- Covers the rear of a digital piano's cabinet and carries its controls and music rest.
- Datum: rear edge and mid-length. The cheeks stand 1,205 mm apart. Each has two 6 mm holes, 11 mm deep, at 24 and 88 mm from the rear, 6 mm below the panel's top face.
- Beneath it: a 12 mm rear panel flush with the rear edge, and a 12 mm name board whose front face is 104 mm from it.
- Control strip, 52 x 240 x 2 mm with 4 mm corners, centred 69 mm from the rear, flush on top. Its 2.9 mm screws are 32 x 222 mm apart and reach 7.5 mm below it. The middle of its rear edge needs 0.8 mm for a gate stub.
- A 38 x 190 mm circuit board hangs under the strip.
- Music rest: two 8 mm sockets, 320 mm apart, 20 mm from the rear. Sheet music leans on it and must not slide forward.
- 30,000 a year, painted black.

This is a long flat board with pockets, so I saw it from 12 mm MDF and rout the rest. It measures 104 x 1,205 mm. At 12 mm, a 6 mm dowel hole in each end keeps 3 mm of board above and below; the holes are 21 mm deep, for 30 mm dowels.

The control strip lies in a seat 2 mm deep with 0.2 mm of play all round. Inside it, a 42 x 200 mm window lets the circuit board through and leaves a ledge about 20 mm wide at each end for the screws. Their pilots stop 1.8 mm short of the underside. Inside corners have the cutter's 4 mm radius, and a shallow relief clears the gate stub.

For the music I cut a groove 10 mm wide, 5 mm deep and 480 mm long, centred 33 mm from the rear. It catches the foot of the score in front of the rest. The sockets get plain 8 mm through-holes.

The model, in CadQuery:

```python
"""Top panel. X runs forward from its rear edge, Y from mid-length; Z starts at the cabinet's underside, 66 mm below the panel's own."""

import cadquery as cq

LENGTH = 1235
CHEEK_T = 15
PANEL_T = 12
INNER = LENGTH - 2 * CHEEK_T
TOP_W = 104
TOP_Z = 66
DOWEL_D, DOWEL_L, DOWEL_IN = 6, 30, 10
TOP_DOWELS = [(x, TOP_Z + PANEL_T / 2) for x in (24, 88)]
REST_W = 320
REST_X = 20
SOCKET_D = 8
GROOVE_X, GROOVE, GROOVE_DEPTH = 33, (10, 480), 5  # in the top, for the foot of a score
PLATE_T = 2
STRIP_AT, CONTROL, CONTROL_SCREWS, CONTROL_PILOT, WINDOW = (69, 0), (52, 240), (32, 222), 10.2, (42, 200)
CONTROL_Z, CONTROL_SEAT = TOP_Z + PANEL_T, (CONTROL[0] + 0.4, CONTROL[1] + 0.4)
GATE_RELIEF, GATE_ROOM = (10, 16), 0.8  # the seat stands back from the vestige of the strip's gate
GATE_RELIEF_AT = (STRIP_AT[0] - CONTROL[0] / 2 - GATE_ROOM + GATE_RELIEF[0] / 2, STRIP_AT[1])

REST_SOCKETS = [(REST_X, s * REST_W / 2) for s in (-1, 1)]
CUTTER_R = 4

panel = cq.Workplane("XY", origin=(0, 0, TOP_Z)).box(TOP_W, INNER, PANEL_T, centered=(False, True, False))

for middle, size, depth in ((STRIP_AT, WINDOW, PANEL_T), (STRIP_AT, CONTROL_SEAT, PLATE_T), (GATE_RELIEF_AT, GATE_RELIEF, PLATE_T),
                            ((GROOVE_X, 0), GROOVE, GROOVE_DEPTH)):
    pocket = (
        cq.Workplane("XY", origin=(*middle, CONTROL_Z - depth))
        .rect(*size)
        .extrude(depth)
        .edges("|Z")
        .fillet(CUTTER_R)
    )
    panel = panel.cut(pocket)

sockets = cq.Workplane("XY", origin=(0, 0, CONTROL_Z)).pushPoints(REST_SOCKETS).circle(SOCKET_D / 2).extrude(-PANEL_T)
pilots = (
    cq.Workplane("XY", origin=(*STRIP_AT, CONTROL_Z))
    .rarray(*CONTROL_SCREWS, 2, 2)
    .circle(2 / 2)
    .extrude(-CONTROL_PILOT)
)
panel = panel.cut(sockets).cut(pilots)

for s in (-1, 1):
    dowel_holes = (
        cq.Workplane("XZ", origin=(0, s * INNER / 2, 0))
        .pushPoints(TOP_DOWELS)
        .circle(DOWEL_D / 2)
        .extrude(s * (DOWEL_L - DOWEL_IN + 1))
    )
    panel = panel.cut(dowel_holes)

result = panel
```
